This part carries everything on a 78 g quadcopter with 64 mm propellers. Datum: centre of its underside, z up, front toward -y. We need 50 a year, without tooling.

- Motors stand at (±35, ±35), each with a 12.6 mm foot and four M2 threads on a 9 mm circle, screwed from below. A 2.3 mm shaft clip at the foot's centre stays clear.
- Countersunk 2 mm screws, heads 3.8 mm, come up at (0, ±18) and (±18, 0). A 3 mm tube round each stands on top.
- A battery 16 mm wide hangs lengthwise below, on a 1.5 mm pad. Its strap, 10 x 1 mm, passes over the part's middle and may not rise above its top.
- Three 0.9 mm leads run from each motor to the centre.
- A 38 mm antenna rod is tied crosswise at the front.
- Two 2 mm supply leads at the rear right need an anchor for a 2.5 mm cable tie.
- 10 N up or down at any motor leaves no lasting bend; overload bends it, without splinters.
- Mass: at most 12 g.

The 10 N at a motor sets the struts, and overload must bend them, so I choose PA12. Sintering it flat needs no tooling and lays the struts in the layers.

Two struts spread from each motor, 2.2 and 2.7 mm wide and 4 mm deep. As 38.5 mm cantilevers they see 10 x 38.5 / (4.9 x 4² / 6) = 29 MPa, against roughly 45 MPa at yield. That sum leaves out twist, so the real margin is smaller and must be tested. They meet in pairs 19 mm out, beside the screws at 18 mm. Braces join the motors across front and rear, and the front one carries the antenna.

Each motor pad is 14 mm across, blends into its brace and side strut with 4 mm radii and ends in a rounded bumper nose.

The middle deck is 3 mm thick, so the 1 mm strap lies flush with the top. Gaps on both sides let it through. Countersinks hold the screw heads 1.2 mm deep, clear of the battery, and 0.8 mm seats locate the tubes. An eye under the rear right inner strut takes the cable tie.

CAD program (CadQuery, mm):

```python
"""Frame."""

from math import acos, cos, hypot, sin, sqrt
import cadquery as cq

BATTERY_W = 16
MOTOR_XY = 35  # the motors stand on a 70 mm square
FRAME_T = 4
BRACE_W, INNER_STRUT_W, SIDE_STRUT_W = 2.2, 2.2, 2.7
STRUT_NODE = 19  # inner and side struts meet in pairs this far from the centre
MOTOR_PAD_R, PAD_BLEND, NOSE_XY, NOSE_R = 7, 4, 5.7, 2.4
CLIP_HOLE, SCREW_HOLE = 4, 2.3
CENTRE_WINDOW, STACK_BOSS_R, END_WINDOW_R, SIDE_WINDOW_R = 23, 3.2, 0.6, 2.4
DECK_T, DECK_WINDOW_D, DECK_WINDOW_Y = 3, 5, 9.5
EYE_AT, EYE_L, EYE_H, EYE_BAR, EYE_SLOT = 12, 6, 2.4, 1.2, 3  # for the supply leads' tie, under the rear right inner strut
STACK_PITCH = 25.5
STACK_TURN = 45
PILLAR_SEAT_D = 3.2
PILLAR_FOOT = 0.8
LEAD_IN = 0.2
M2_SUNK_HEAD = 3.8
SINK_D, HEAD_DEPTH = 4.1, 1.2  # the screws' heads lie this deep in the underside
MOTOR_PCD = 9
STACK_R = STACK_PITCH / sqrt(2)
STACK_HOLES = [(0, -STACK_R), (STACK_R, 0), (0, STACK_R), (-STACK_R, 0)]
CORNERS = [(-1, -1), (1, -1), (1, 1), (-1, 1)]


def on_strut(side, end):
    """A motor's place, with x along its side strut."""
    return cq.Plane(
        origin=(side * MOTOR_XY, end * MOTOR_XY, 0),
        xDir=(side * (STRUT_NODE - MOTOR_XY), -end * MOTOR_XY, 0),
        normal=(0, 0, 1),
    )


def between(corners, widths):
    """The corners of the opening that struts of these widths leave, running anticlockwise from corner to corner."""
    corners = [cq.Vector(*corner) for corner in corners]
    runs = [(end - start).normalized() for start, end in zip(corners, corners[1:] + corners[:1])]
    return [
        (corner + (runs[k] * widths[k - 1] - runs[k - 1] * widths[k]) / (2 * runs[k - 1].cross(runs[k]).z)).toTuple()
        for k, corner in enumerate(corners)
    ]


motors = [(MOTOR_XY, MOTOR_XY), (-MOTOR_XY, MOTOR_XY), (-MOTOR_XY, -MOTOR_XY), (MOTOR_XY, -MOTOR_XY)]
outline = [*motors[:2], (-STRUT_NODE, 0), *motors[2:], (STRUT_NODE, 0)]

# each motor pad flares into a bumper nose on the diagonal
nose_x = NOSE_XY * sqrt(2)
flare = acos((MOTOR_PAD_R - NOSE_R) / nose_x)
pad = (
    cq.Workplane("XY")
    .moveTo(MOTOR_PAD_R * cos(flare), MOTOR_PAD_R * sin(flare))
    .threePointArc((-MOTOR_PAD_R, 0), (MOTOR_PAD_R * cos(flare), -MOTOR_PAD_R * sin(flare)))
    .lineTo(nose_x + NOSE_R * cos(flare), -NOSE_R * sin(flare))
    .threePointArc((nose_x + NOSE_R, 0), (nose_x + NOSE_R * cos(flare), NOSE_R * sin(flare)))
    .close()
    .extrude(FRAME_T)
    .translate((MOTOR_XY * sqrt(2), 0, 0))
)
lands = cq.Workplane("XY").pushPoints(STACK_HOLES).circle(STACK_BOSS_R).extrude(FRAME_T)
for angle in (45, 135, 225, 315):
    lands = lands.union(pad.rotate((0, 0, 0), (0, 0, 1), angle))

end_window = (
    cq.Workplane("XY")
    .polyline(between([(0, STRUT_NODE), *motors[:2]], [INNER_STRUT_W, BRACE_W, INNER_STRUT_W]))
    .close()
    .extrude(FRAME_T)
    .edges("|Z")
    .fillet(END_WINDOW_R)
)
side_window = (
    cq.Workplane("XY")
    .polyline(between([(STRUT_NODE, 0), motors[0], (0, STRUT_NODE)], [SIDE_STRUT_W, INNER_STRUT_W, INNER_STRUT_W]))
    .close()
    .extrude(FRAME_T)
    .edges("|Z")
    .fillet(SIDE_WINDOW_R)
)
centre_window = (
    cq.Workplane("XY")
    .rect(CENTRE_WINDOW, CENTRE_WINDOW)
    .extrude(FRAME_T)
    .edges("|Z")
    .fillet(SIDE_WINDOW_R)
    .rotate((0, 0, 0), (0, 0, 1), STACK_TURN)
)
windows = (
    side_window.union(side_window.mirror("YZ"))
    .union(end_window)
)
windows = windows.union(windows.mirror("XZ")).union(centre_window).cut(lands)

frame = (
    cq.Workplane("XY")
    .polyline(between(outline, [-BRACE_W, -SIDE_STRUT_W, -SIDE_STRUT_W] * 2))
    .close()
    .extrude(FRAME_T)
    .union(lands)
    # each pad blends into its brace and side strut
    .edges("|Z")
    .filter(lambda e: MOTOR_XY < hypot(e.Center().x, e.Center().y) < MOTOR_XY * sqrt(2))
    .fillet(PAD_BLEND)
    .cut(windows)
)

# battery deck, with a gap for the strap on each side
deck = (
    cq.Workplane("XY")
    .rect(STACK_PITCH, STACK_PITCH)
    .extrude(DECK_T)
    .rotate((0, 0, 0), (0, 0, 1), STACK_TURN)
    .intersect(cq.Workplane("XY").rect(BATTERY_W, 2 * STACK_R).extrude(DECK_T))
    .cut(
        cq.Workplane("XY")
        .pushPoints([(0, DECK_WINDOW_Y), (0, -DECK_WINDOW_Y)])
        .circle(DECK_WINDOW_D / 2)
        .extrude(DECK_T)
    )
)
frame = frame.union(deck)

for side, end in CORNERS:
    frame = frame.cut(
        cq.Workplane(on_strut(side, end))
        .circle(CLIP_HOLE / 2)
        .polarArray(MOTOR_PCD / 2, 45, 360, 4)  # the 9 mm motor pattern
        .circle(SCREW_HOLE / 2)
        .extrude(FRAME_T)
    )

# the stack screws' heads sink in, clear of the battery
sink = HEAD_DEPTH - (SINK_D - M2_SUNK_HEAD) / 2
frame = (
    frame.cut(cq.Workplane("XY").pushPoints(STACK_HOLES).circle(SINK_D / 2).extrude(sink))
    .copyWorkplane(cq.Workplane(cq.Plane(origin=(0, 0, sink), xDir=(1, 0, 0), normal=(0, 0, -1))))
    .pushPoints(STACK_HOLES)
    .cskHole(SCREW_HOLE, SINK_D, 90)
    # the pillars' seats
    .copyWorkplane(cq.Workplane("XY", origin=(0, 0, FRAME_T)))
    .pushPoints(STACK_HOLES)
    .cskHole(PILLAR_SEAT_D, PILLAR_SEAT_D + 2 * LEAD_IN, 90, PILLAR_FOOT)
)

# eye for a cable tie
along = cq.Vector(MOTOR_XY, STRUT_NODE - MOTOR_XY, 0).normalized()  # x along the inner strut
eye_origin = cq.Vector(-MOTOR_XY, MOTOR_XY, 0) + along * EYE_AT
eye = (
    cq.Workplane(cq.Plane(origin=eye_origin, xDir=along, normal=along.cross(cq.Vector(0, 0, 1))))
    .polyline([
        (-EYE_L / 2 - EYE_H, 0),
        (-EYE_L / 2, -EYE_H),
        (EYE_L / 2, -EYE_H),
        (EYE_L / 2 + EYE_H, 0),
        (EYE_SLOT / 2, 0),
        (EYE_SLOT / 2, EYE_BAR - EYE_H),
        (-EYE_SLOT / 2, EYE_BAR - EYE_H),
        (-EYE_SLOT / 2, 0),
    ])
    .close()
    .extrude(INNER_STRUT_W / 2, both=True)
)

result = frame.union(eye)
```
